- Purpose: carry the swinging lever of a robot's swivel stop under the turret, and stop that lever at 50 degrees either way. 400 a year.
- Datum: swivel axis, x outwards through the lever's pivot; heights are measured down from the turret's face.
- Turret: M12 threads at (195, ±52), and 16 mm locating pins at (186, ±84), which stand out 13 mm and have collars 18 mm across and 1 mm thick.
- Lever: 20 mm thick, from 21.5 to 41.5 mm down, on a 20 mm pivot pin at (196, 0). At full swing a throat of 19 mm radius is centred on (199.7, ±52.9) and must bear there.
- A plate below closes the lever in and holds the pivot's lower end.
- Room: a reducer of 176 mm radius inside; outside, a fixed pin whose inner edge passes at 229 mm.
- Crash load: 62 kN sideways, 52 mm outside the pivot.

Everything must fit in a ring 53 mm wide, between reducer and passing pin. The block is therefore a crescent: its inner edge has a radius of 179 mm, 3 clear of the reducer, and its outside stays within 226.

It is milled from S355 in two set-ups. A 21 mm thick back lies on the turret, and two round posts, 38 mm across and 21 high, stand down from it. They fill the lever's throats and also set its slot, with 0.5 mm of play above and below. Posts and back are one piece, so only one joint lies between the posts and the turret. The M12 screws run right through the posts and clamp the lower plate too.

The locating pins take the crash. Each gets 31 kN sideways and, from the 62 mm overhang over their 168 mm spacing, 23 kN square to it: 39 kN, or 192 MPa of shear. Recesses 1.3 mm deep take their collars. The pivot's hole is reamed.

The model, in CadQuery:

```python
"""Stop block. Z points up along the swivel axis, and the turret's face is at Z = 255."""

import math
import cadquery as cq

CLEARANCE = {3: 3.4, 4: 4.5, 5: 5.5, 6: 6.6, 8: 9, 10: 11, 12: 13.5, 16: 17.5, 20: 22}
PIN_COLLAR = 1
LEAD = 0.5
END_FLOAT = 0.3
MIDDLE = (0, 0)


def polar(radius, angle, centre=MIDDLE):
    return centre[0] + radius * math.cos(math.radians(angle)), centre[1] + radius * math.sin(math.radians(angle))


def grid(us, vs):
    return [(u, v) for u in us for v in vs]


def both_v(half):
    return half + [(u, -v, *rest) for u, v, *rest in half[::-1] if v]


J1_PIN_D = 38
TABLE_FACE = 255
STOP_FLOOR = 213
STOP_ROOF = 234
LEVER_PIVOT = (196, 0)
LEVER_REACH = 53
LEVER_SPREAD = 36
LEVER_SWING = 50
STOP_POSTS = both_v([(*polar(LEVER_REACH, LEVER_SPREAD + LEVER_SWING, LEVER_PIVOT), J1_PIN_D / 2)])
STOP_FOOT = (186, 84)
STOP_BLOCK = both_v([STOP_POSTS[0], (*STOP_FOOT, 17), (*MIDDLE, -179)])
PIVOT_D = 20
STOP_BOLTS = grid((195,), (-52, 52))
STOP_BOLT_SIZE = 12
STOP_DOWELS = both_v([STOP_FOOT])  # two round pins share the stop's force
DOWEL_D = 16
DOWEL_DEPTH = 13.5


def outline(circles, level):
    """The wire of arcs and tangents round the circles."""
    pairs = list(zip(circles, circles[1:] + circles[:1]))
    normals = [math.degrees(math.atan2(b[1] - a[1], b[0] - a[0]) - math.acos((a[2] - b[2]) / math.dist(a[:2], b[:2])))
               for a, b in pairs]
    sketch = cq.Workplane("XY", origin=(0, 0, level)).moveTo(*polar(circles[0][2], normals[-1], circles[0]))
    for (a, b), arrive, leave in zip(pairs, normals[-1:] + normals, normals):
        turn = (leave - arrive) % 360 - (360 if a[2] < 0 else 0)
        sketch = sketch.threePointArc(polar(a[2], arrive + turn / 2, a), polar(a[2], leave, a))
        if b is not circles[0]:
            sketch = sketch.lineTo(*polar(b[2], leave, b))
    return sketch.close()


def spun(corners, centre):
    """A body of revolution about a vertical axis, from its outline in (x, level)."""
    return cq.Workplane("XZ", origin=(*centre, 0)).polyline(corners).close().revolve(360, (0, 0), (0, 1))


# The plate between the roof and the turret's face
part = outline(STOP_BLOCK, STOP_ROOF).extrude(TABLE_FACE - STOP_ROOF)

# Posts, standing below the roof
for x, y, r in STOP_POSTS:
    post = [(0, STOP_ROOF), (-r, STOP_ROOF), (-r, STOP_FLOOR + LEAD), (LEAD - r, STOP_FLOOR), (0, STOP_FLOOR)]
    part = part.union(spun(post, (x, y)))

# Bolt holes and the lever's pivot hole, right through
table = cq.Workplane("XY", origin=(0, 0, TABLE_FACE))
part = part.copyWorkplane(table).pushPoints(STOP_BOLTS).hole(CLEARANCE[STOP_BOLT_SIZE])
part = part.copyWorkplane(table).pushPoints([LEVER_PIVOT]).hole(PIVOT_D)

# Reamed dowel holes, with recesses for the collars of the pins
collar_r = (DOWEL_D + 3 * PIN_COLLAR) / 2
collar_floor = TABLE_FACE - PIN_COLLAR - END_FLOAT
core = (DOWEL_D - 0.2) / 2
reamed_end = TABLE_FACE - DOWEL_DEPTH
drilled_end = reamed_end - 1
dowel_hole = [(0, TABLE_FACE), (collar_r, TABLE_FACE), (collar_r, collar_floor), (DOWEL_D / 2, collar_floor),
              (DOWEL_D / 2, reamed_end), (core, reamed_end), (core, drilled_end),
              (0, drilled_end - core * math.tan(math.radians(20)))]
for spot in STOP_DOWELS:
    part = part.cut(spun(dowel_hole, spot))

result = part
```
